- Anchors a removable signal mast on the deck of a small rescue boat, and keeps the deck watertight even with the mast off.
- Datum: top of the deck, z = 0. The deck is 3 mm plastic with a hole of 16.2.
- Above: a post 14 across with an M8 stud 12 long, screwed in by hand.
- Room above the deck: 42 across and 6 high, under a foam float. Below it: 25 deep, and a load-spreading washer 50 across and 3 thick.
- Load: 6 N m of bending at the deck, the most that the springy mast passes on when pulled at its tip.
- Seawater and spray; 300 a year.

The deck needs a plug that also takes a thread. I turn it from 6061 bar and anodise it; only the four spanner flats, 34 mm across, are milled.

An M16 x 1.5 stud fills the deck's hole and reaches 18 mm down, past deck and washer into a nut. The M8 thread for the post is blind: its drill stops about 4 mm short of the stud's end, so no water gets through when the post is out.

The head is 40 mm across and 5 high, inside the float's recess. A 26 mm land under it sits hard on the deck. Round this land the head is relieved by 1.6 mm, which squeezes a 2 mm O-ring by 20% however tight the nut is.

The weakest section is the thread relief, 13.6 mm outside and 8 inside. If it took all 6 N m, it would see 28 MPa.

CAD program (CadQuery, mm):

```python
"""Mast foot. Shuts the deck's hole; the post is screwed into it from outside. The deck's top is z = 0."""

import math
import cadquery as cq

POST_STUD = 8
POST_STUD_L = 12
FOOT_D, FOOT_FLATS, FOOT_H, FOOT_SEAT, FOOT_STUD_L = 40, 34, 5, (26, 1.6), 18  # the post's blind socket; its seat leaves an O-ring squeezed 20%
FOOT_THREAD = 16
FOOT_RELIEF = (13.6, 2.5)
PANEL_THREAD = 12
LARGE_THREAD = 20
PITCH = {3: 0.5, 4: 0.7, 5: 0.8, 8: 1.25, PANEL_THREAD: 1.5, FOOT_THREAD: 1.5, LARGE_THREAD: 1.5}
FAR = 2000


def tan(degrees):
    return math.tan(math.radians(degrees))


def make_turned(*outline):
    """A closed (r, z) outline, revolved about z."""
    return cq.Workplane("XZ").polyline(outline).close().revolve(360, (0, 0), (0, 1))


def tapped(d, depth):
    """The room of a blind tapped hole under z = 0, with its tap drill and that drill's point."""
    core, drilled = (d - PITCH[d]) / 2, depth + 3 * PITCH[d]
    return make_turned((0, 0), (d / 2, 0), (d / 2, -depth), (core, -depth), (core, -drilled), (0, -drilled - core / tan(59)))


FOOT_TAP_L = POST_STUD_L + 1

stud, neck, seat = FOOT_THREAD / 2, FOOT_RELIEF[0] / 2, FOOT_SEAT[0] / 2
foot = (
    make_turned((0, -FOOT_STUD_L), (stud - 1, -FOOT_STUD_L), (stud, 1 - FOOT_STUD_L), (stud, -FOOT_RELIEF[1]), (neck, -FOOT_RELIEF[1]), (neck, 0), (seat, 0), (seat, FOOT_SEAT[1]),
                (FOOT_D / 2, FOOT_SEAT[1]), (FOOT_D / 2, FOOT_H), (0, FOOT_H))
    .intersect(cq.Workplane("XY").box(FOOT_FLATS, FOOT_FLATS, FAR))
    .cut(tapped(POST_STUD, FOOT_TAP_L).translate((0, 0, FOOT_H)))
)

result = foot
```
